A cylinder's rod pulls on a robot's arm through this eye.

- Origin: centre of the pin, with x along the rod. The rod arrives from −x.
- The rod's M20 × 2.5 thread is 21 mm long and starts 5 mm ahead of a shoulder at x = −76.
- The pin turns in a bearing 68 mm outside and 38 mm wide, pressed into the eye and centred on its width.
- The eye moves in a slot of the arm that is 50 mm wide and stays as cast, so leave at least 3 mm on each side.
- At the cylinder's shortest in use, its front face comes to x = −81.5. Four M10 nuts stand 8.4 mm out of it, and their tie rods 14 mm, at y and z = ±28. They pass beside the eye's shank.
- Pull: 26 kN at rest, 40 kN at most. The eye swings through about 160°.
- Outdoor-like conditions: dust, and water from hoses.
- 300 pieces a year.

The slot sets the width. At 42 mm the eye leaves 4 mm on each side, and still covers the 38 mm bearing with 2 mm over at both faces.

The bearing goes in from one side and stops on a 2 mm lip with a 62 mm opening. Through this the outer ring can be pressed out again.

The head has a 46 mm radius, which leaves a 12 mm wall. At 40 kN its two sides, each 12 × 38 mm, carry 44 MPa, low for C45 even with a load that comes and goes.

From the head the outline tapers to a shank 36 mm high, so the wall beside the M20 thread is 8 mm. The shank's corners pass the cylinder's nuts with 2 mm to spare. The thread is 30 mm deep. Its drilling is drawn flat and ends 7 mm short of the bearing; the point of a 118° drill takes 5.3 mm of that and leaves just under 2 mm. This will do, as the pull presses the bearing against the far side of the eye.

All outlines run straight through the thickness. So the eye is flame-cut from 45 mm plate, which is preheated because C45 hardens at the cut. A mill then takes both faces down to 42 mm, squares the shank's end, on which the rod's shoulder seats, and bores and taps the eye.

CAD program (build123d, mm):

```python
"""Balancer rod eye."""

import math
from collections import namedtuple
from build123d import *

LEAD = 1  # lead-in of pilots and seats
PRESS = 0.04
PITCH = {3: 0.5, 4: 0.7, 5: 0.8, 6: 1, 8: 1.25, 10: 1.5, 12: 1.75, 16: 2, 20: 2.5, 24: 3}
BEARING_D = 68
BEARING_W = 38
ROD_THREAD = 20
ROD_END = 26
ROD_EYE_R, ROD_EYE_FACE, ROD_EYE_W = 46, 76, 42
RIGHT, LEFT = Rot(90, 0, 0), Rot(-90, 0, 0)  # z toward -Y, and toward +Y
ASTERN = Rot(0, -90, 0)


def outline(corners):
    """A face in XY through corners (x, y) or (x, y, radius)."""
    points, ends = [Vector(*c[:2]) for c in corners], []
    for k, (corner, here) in enumerate(zip(corners, points)):
        if len(corner) == 2:
            ends.append((here,))
            continue
        back, on = (points[k - 1] - here).normalized(), (points[(k + 1) % len(points)] - here).normalized()
        half = math.acos(back.dot(on)) / 2
        leg = corner[2] / math.tan(half)
        ends.append((here + back * leg, here + (back + on).normalized() * (corner[2] / math.sin(half) - corner[2]), here + on * leg))
    edges = []
    for k, end in enumerate(ends):
        edges.append(Edge.make_line(ends[k - 1][-1], end[0]))
        if len(end) == 3:
            edges.append(Edge.make_three_point_arc(*end))
    face = Face(Wire(edges))
    return face if face.normal_at().Z > 0 else -face


def half_section(corners):
    """The same from corners (radius, z), to be revolved about Z."""
    return Plane.XZ * outline(corners)


def spun(corners, at=Pos()):
    return at * Rot(0, 0, 37) * Solid.revolve(half_section(corners), 360, Axis.Z)


def rod(d, z0, z1, at=Pos()):
    return at * Pos(0, 0, z0) * Rot(0, 0, 37) * Solid.make_cylinder(d / 2, z1 - z0)


def panel(w, h, r):
    return outline([(i * w / 2, j * h / 2, r) for i, j in ((-1, -1), (1, -1), (1, 1), (-1, 1))])


Cut = namedtuple("Cut", "kind at d depth more")


def cuts(kind, places, d, depth, more=0):
    more = more or (PITCH[d] if kind == "tap" else 0)
    return [Cut(kind, at, d, depth, more) for at in ([places] if isinstance(places, Location) else places)]


def machine(features):
    """Takes the features off the part that is being built."""
    tools = []
    for kind, at, d, depth, more in features:
        r = d / 2
        if kind == "face":
            tool = rod(d, 0, depth, at)
        elif kind == "pad":
            tool = at * Pos(-r, -more / 2) * Solid.make_box(d, more, depth)
        elif kind == "bore":
            tool = spun([(0, -depth), (r, -depth), (r, -LEAD), (r + LEAD, 0), (0, 0)], at)
        elif kind == "slot":
            tool = at * Solid.extrude(panel(more + d, d, r - 0.01), (0, 0, -depth))
        elif kind == "notch":
            tool = at * Solid.make_loft([Pos(0, 0, -z) * panel(more + d - 2 * z, d - 2 * z, r - z - 0.01).outer_wire() for z in (0, depth - 0.1)], True)
        elif kind == "tap":
            core = r - more / 2
            tool = spun([(0, -depth - 2 * more), (core, -depth - 2 * more), (core, -depth), (r, -depth), (r, 0), (0, 0)], at)
        else:
            tool = rod(d, -depth, 0, at)
        tools.append(tool)
    if tools:
        add(tools, mode=Mode.SUBTRACT)


ROD_EYE_CUTS = [*cuts("bore", Pos(0, -ROD_EYE_W / 2) * RIGHT, BEARING_D - PRESS, (ROD_EYE_W + BEARING_W) / 2), *cuts("bore", Pos(0, ROD_EYE_W / 2) * LEFT, BEARING_D - 6, 4),
                *cuts("tap", Pos(-ROD_EYE_FACE, 0) * ASTERN, ROD_THREAD, ROD_END + 4)]


def eye_outline(r, face, half):
    """A round head that tapers to a square shank."""
    way = math.copysign(1, face)
    return [(face, -half), (face, half), (way * r * 0.2, r, r), (-way * r, r, r * 0.99), (-way * r, -r, r * 0.99), (way * r * 0.2, -r, r)]


ROD_EYE_OUTLINE = eye_outline(ROD_EYE_R, -ROD_EYE_FACE, 18)
corners = ROD_EYE_OUTLINE
width = ROD_EYE_W
features = ROD_EYE_CUTS

with BuildPart() as part:
    extrude(Plane.XZ * outline(corners), width / 2, both=True)
    machine(features)

result = part.part
```
